This part carries a 200 mm plain-backed lathe chuck on an A2-6 spindle, running true within 0.02 mm at 1,800 rpm in warm coolant; it passes 50 mm bar, is lifted by hand, and is needed 500 times a year in lots of fifty. From the spindle axis and flange face, the nose is a steel cone 106.375 mm across at the flange, 7.125° a side and up to 15.875 mm long, with six M12 threads on a 133.4 mm circle from 0° and a 19.05 mm button, 8 mm proud, on that circle at 90°. The chuck's back, at most 45 mm from the flange, has a recess 75 mm across and 6 mm deep and four M10 screws on a 95 mm circle, projecting 12.5 to 16 mm, and brings 500 N m, 8,000 N of thrust and 5,600 N sideways from 150 mm ahead.

The chuck screws lie over the nose, so depth settles the thickness: a 16.3 mm socket, 2.2 mm of wall and 21.5 mm flat-bottomed holes make 40 mm. Those holes hold 16 mm of full M10 thread, enough for the longest screw.

Normalised C45 expands with the steel nose. Lots of fifty don't repay a die, so the disc is turned from sawn bar, then drilled, and its seats are ground. A relief behind the cone and an undercut below the boss let the wheel run out.

The 75 mm boss is 5.5 mm high, so the chuck seats on the face before the recess bottoms. Counterbores 26 mm deep sink the M12 heads below that face. Turning the M10 holes 15° from them leaves 9.2 mm of metal between.

The button's 19.5 mm pocket has a twin opposite for balance. The bore is 56 mm, and two M8 threads near the rim take removable handles for lifting.

The part in build123d (millimetres):

```python
"""Back plate."""

from math import radians, tan
from build123d import *

PLATE_D = 200
PLATE_T = 40
RIM_CHAMFER = 0.8
BORE_D = 56
BORE_CHAMFER = 1.2
EDGE_BREAK = 0.5
BOSS_D = 75  # ground to within 0.01
BOSS_H = 5.5  # stands clear of the floor of the chuck's recess
GROOVE_D = 82  # at the face; the outer flank slopes at 45 degrees
GROOVE_INNER_D = 75.5  # keeps the cutter off the boss
GROOVE_DEPTH = 0.8  # leaves room for a bull-nose mill between boss and flank
GROOVE_R = 1  # corners left by that mill
UNDERCUT_D = 74.4
UNDERCUT_H = 1.2  # above the chuck face
UNDERCUT_SINK = 0.1  # below it
UNDERCUT_ANGLE = 30
UNDERCUT_R = 0.4
TAPER_D = 106.375  # at the rear face, +0.004 / -0.006
TAPER_ANGLE = 7.125  # a side
SOCKET_DEPTH = 16.3  # clears an A2 nose of 14 and an A1 nose of 15.875
SOCKET_CHAMFER = 1
RELIEF_D = 104  # run-out for the grinding wheel
RELIEF_W = 2
BOLT_COUNT = 6
BOLT_CIRCLE = 133.4
BOLT_HOLE_D = 14
COUNTERBORE_D = 20
COUNTERBORE_DEPTH = 26
POCKET_COUNT = 2  # opposite each other, for balance
POCKET_D = 19.5
POCKET_DEPTH = 8.5
POCKET_ANGLE = 90  # midway between two screws
CHUCK_HOLES = dict(count=4, circle=95, angle=15, d=10, pitch=1.5, thread_depth=19, drill_d=8.5, drill_depth=21.5, point=180)
HANDLING_HOLES = dict(count=2, circle=165, angle=50, d=8, pitch=1.25, thread_depth=12, drill_d=6.8, drill_depth=14, point=140)
THREAD_CHAMFER = 0.4
BOSS_TOP = PLATE_T + BOSS_H


def taper_d(depth):
    """The socket's diameter at a depth from the rear face."""
    return TAPER_D - 2 * depth * tan(radians(TAPER_ANGLE))


def undercut_height(d):
    """How far above the chuck face the undercut's slope has that diameter."""
    return UNDERCUT_H + (d - BOSS_D) / 2 / tan(radians(UNDERCUT_ANGLE))


def point_length(drill_d, point):
    return drill_d / 2 / tan(radians(point / 2))


def corners(sketch, *points):
    return [sketch.vertices().sort_by_distance(point)[0] for point in points]


taper_length = SOCKET_DEPTH - RELIEF_W
groove_floor = PLATE_T - GROOVE_DEPTH
undercut_floor = PLATE_T - UNDERCUT_SINK
with BuildPart() as plate:
    # Turned body
    with BuildSketch(Plane.XZ) as section:
        Polygon(
            socket_mouth := (TAPER_D / 2, 0),
            rim_rear := (PLATE_D / 2, 0),
            rim_front := (PLATE_D / 2, PLATE_T),
            (GROOVE_D / 2, PLATE_T),
            (GROOVE_D / 2 - UNDERCUT_SINK, undercut_floor),
            boss_root := (UNDERCUT_D / 2, undercut_floor),
            (UNDERCUT_D / 2, PLATE_T + undercut_height(UNDERCUT_D)),
            (BOSS_D / 2, PLATE_T + UNDERCUT_H),
            boss_edge := (BOSS_D / 2, BOSS_TOP),
            bore_front := (BORE_D / 2, BOSS_TOP),
            bore_rear := (BORE_D / 2, SOCKET_DEPTH),
            (RELIEF_D / 2, SOCKET_DEPTH),
            (RELIEF_D / 2, taper_length),
            (taper_d(taper_length) / 2, taper_length),
            align=None,
        )
        chamfer(corners(section, rim_rear, rim_front), RIM_CHAMFER)
        chamfer(corners(section, boss_edge, bore_rear), EDGE_BREAK)
        chamfer(corners(section, bore_front), BORE_CHAMFER)
        chamfer(corners(section, socket_mouth), SOCKET_CHAMFER)
        fillet(corners(section, boss_root), UNDERCUT_R)
    revolve(axis=Axis.Z)

    # Ring groove
    with BuildSketch(Plane.XZ) as groove:
        Polygon(
            floor_inner := (GROOVE_INNER_D / 2, groove_floor),
            floor_outer := (GROOVE_D / 2 - GROOVE_DEPTH, groove_floor),
            (GROOVE_D / 2 + BOSS_H, BOSS_TOP),
            (GROOVE_INNER_D / 2, BOSS_TOP),
            align=None,
        )
        fillet(corners(groove, floor_inner, floor_outer), GROOVE_R)
    revolve(axis=Axis.Z, mode=Mode.SUBTRACT)
    front, rear = Plane.XY.offset(PLATE_T), Plane.XY.reverse()

    # Spindle screw holes
    with Locations(front), PolarLocations(BOLT_CIRCLE / 2, BOLT_COUNT):
        CounterBoreHole(BOLT_HOLE_D / 2, COUNTERBORE_D / 2, COUNTERBORE_DEPTH)
        CounterSinkHole(COUNTERBORE_D / 2, COUNTERBORE_D / 2 + EDGE_BREAK, COUNTERBORE_DEPTH, 90)

    # Drive button pockets
    with Locations(rear), PolarLocations(BOLT_CIRCLE / 2, POCKET_COUNT, -POCKET_ANGLE):
        Hole(POCKET_D / 2, POCKET_DEPTH)

    # Chamfers at the rear mouths of the screw holes and the pockets
    rear_edges = plate.faces().sort_by(Axis.Z)[0].edges()
    chamfer(rear_edges.filter_by(lambda edge: edge.radius < BORE_D / 2), EDGE_BREAK)

    # Tapped holes: countersunk thread, tap drill and its point
    for holes in (CHUCK_HOLES, HANDLING_HOLES):
        with Locations(front), PolarLocations(holes["circle"] / 2, holes["count"], holes["angle"]):
            CounterSinkHole(holes["d"] / 2, holes["d"] / 2 + THREAD_CHAMFER, holes["thread_depth"], 90)
            Hole(holes["drill_d"] / 2, holes["drill_depth"])
            if holes["point"] < 180:
                with Locations((0, 0, -holes["drill_depth"])):
                    Cone(0, holes["drill_d"] / 2, point_length(holes["drill_d"], holes["point"]),
                         align=(Align.CENTER, Align.CENTER, Align.MAX), mode=Mode.SUBTRACT)

result = plate.part
```
